Fixed gear of a small turntable. A motor's pinion walks round it, and it also holds the turntable bearing in the base. Heights are from the bearing's seat.

- Pinion: aluminium, 20 teeth, module 1, 20°, axis 70 mm from the centre, teeth from 2 to 11.5 mm high. The turntable must turn six times slower than the pinion.
- Pinion torque: 0.35 N·m rated, 0.85 N·m peak.
- Bearing: outer ring 100 mm across, from 0 to 10 mm high. Only its outermost 3 mm may be touched on top.
- Base: a rim round the bearing, 1.5 mm high. Six 3.4 mm holes on a 109 mm circle, open from below.
- The bearing must be held without axial play.
- No regular greasing; some dust. 2,000 a year.

Six to one from 20 teeth means 120 teeth, which also gives the 70 mm centres. I choose acetal, turned from tube and hobbed, because it runs dry against aluminium.

At peak the tooth force is 0.85 / 0.01 = 85 N. Over 9.5 mm of shared width, with a form factor of about 0.45, that is 85 / (9.5 × 1 × 0.45) = 20 MPa. The teeth are thinned by 0.12 mm for backlash.

The bore is 99.9 mm, a press fit on the bearing, and 8.2 mm deep under a 2 mm lip of 95 mm bore. Seat and rim add up to 9.7 mm against a bearing of 10 mm, so the screws pinch the ring before the gear meets the base. Six M3 threads run through the full 10.2 mm width, because plastic threads need the length.

The model, in FreeCAD:

```python
"""Ring gear. Its underside is z = 0, 1.8 mm above the bearing's seat; SEAT_Z and GEAR_Z count from the floor."""

import math
import FreeCAD as App
import Part
from FreeCAD import Vector


def polar(r, angle):
    return Vector(r * math.cos(math.radians(angle)), r * math.sin(math.radians(angle)), 0)


def circle_of(r, count, start=0):
    return [polar(r, start + 360 * k / count) for k in range(count)]


SEAT_Z = 10
SLEW_D = 100
SLEW_W = 10
SLEW_PILOT, SLEW_GRIP, SLEW_PINCH = 1.5, 0.1, 0.3  # the rim's height, the press fit, and the gap between rim and gear, which is more than the bearing's width can be short
MODULE = 1
GEAR_TEETH = 120
BACKLASH = 0.12
GEAR_W = 10.2
GEAR_Z = SEAT_Z + SLEW_PILOT + SLEW_PINCH
GEAR_SCREWS = circle_of(54.5, 6)


def gear_outline(teeth):
    """Involute teeth of 20 degrees, the first on +x."""
    pitch = MODULE * teeth / 2
    base, tip, root = pitch * math.cos(math.radians(20)), pitch + MODULE, pitch - 1.25 * MODULE

    def involute(r):
        a = math.acos(base / r)
        return math.tan(a) - a

    def half(r):
        return math.degrees((math.pi * MODULE / 2 - BACKLASH) / (2 * pitch) + involute(pitch) - involute(r))

    step = 360 / teeth
    edges = []
    for k in range(teeth):
        middle = k * step
        rising = [polar(r, middle - half(r)) for r in (root, pitch, tip)]
        falling = [polar(r, middle + half(r)) for r in (tip, pitch, root)]
        edges += [
            Part.Arc(*rising).toShape(),
            Part.LineSegment(rising[-1], falling[0]).toShape(),
            Part.Arc(*falling).toShape(),
            Part.LineSegment(falling[-1], polar(root, middle + step - half(root))).toShape(),
        ]
    return Part.Face(Part.Wire(edges))


GEAR_SEAT = ((SLEW_D - SLEW_GRIP) / 2, SEAT_Z + SLEW_W - GEAR_Z)

part = gear_outline(GEAR_TEETH).extrude(Vector(0, 0, GEAR_W))
part = part.cut(Part.makeCylinder(SLEW_D / 2 - 2.5, GEAR_W))
part = part.cut(Part.makeCylinder(*GEAR_SEAT))
part = part.cut(Part.makeCone(GEAR_SEAT[0] + 0.5, GEAR_SEAT[0], 0.5))
for p in GEAR_SCREWS:
    part = part.cut(Part.makeCylinder(3 / 2, GEAR_W, p))

result = part
Part.show(result)
```
